Two chain sheaves near the top of a moving mast stage turn on one 40 mm pin. Plates on both sides of each sheave hold this pin, and we need those plates.

- Datum: the pin's axis; x forward, z up, in mm.
- Above, at z 125, is the flat underside of a head plate, from x -37 to 116.
- Below, at z -145, is the top of a crossbar, from x -22 to 38. The plates are welded to both, so leave room for the seams.
- Each sheave, with its bearing, is 48 wide. There is 25 of room beside it.
- Each chain pulls with 14.8 kN on both of its runs, so a sheave presses down with 29.6 kN, shared by two plates.
- The four bores must line up after welding.
- 480 a year, indoors.

Each plate carries half a sheave's load, 14.8 kN. I cut it from 15 mm S355. The pin then bears on it with 14,800 / (40 x 15) = 25 MPa. If the narrow foot takes the whole load without help from the head plate, it is pressed with 14,800 / (48 x 15) = 21 MPa. Its middle lies 8 mm ahead of the pin, which adds 14,800 x 8 / (15 x 48² / 6) = 21 MPa of bending, so its rear edge sees 41 MPa. S355 yields at 355 MPa.

The crossbar sets the foot's width. It runs from x -16 to 32 and leaves 6 mm on each side for the weld. From there the plate widens to about 90 mm at the pin, so at least 22 mm of steel stands beside the bore. At the top it is 78 mm wide, 7 mm inside the head plate's rear edge. The corners at the pin's height have a 100 mm radius, so force flows without a notch.

It is laser cut, with the bore at 36 mm, which leaves 2 mm all round. Once all four plates are welded in, the bores are bored in line to the 40 mm drawn, which removes the welding distortion.

The part in CadQuery (millimetres):

```python
"""Sheave hanger. Stands between the crossbar and the head plate.

Drawn lying flat: the pin's axis is Z, X runs forward, and Y is the brief's z.
"""

import cadquery as cq

HEAD_T = 40
STAGE_L = 3300
RAIL_ZS = (130, 135, 160)
MIDDLE_TOP = RAIL_ZS[1] + STAGE_L
SHEAVE_Z = 3310
SHEAVE_PIN = 40
HANGER_T = 15
YOKE_PITCH = 965
YOKE_ZS = [230 + k * YOKE_PITCH for k in range(4)]

top, foot = MIDDLE_TOP - SHEAVE_Z, YOKE_ZS[-1] + HEAD_T - SHEAVE_Z

result = (
    cq.Workplane("XY")
    .polyline([(-30, top), (-44, 0), (-16, foot), (32, foot), (48, 0), (48, top)])
    .close()
    .extrude(HANGER_T)
    .edges("|Z")
    .filter(lambda e: abs(e.Center().y) < 1)
    .fillet(100)
    .faces(">Z")
    .workplane(origin=(0, 0, 0))
    .hole(SHEAVE_PIN)
)
```
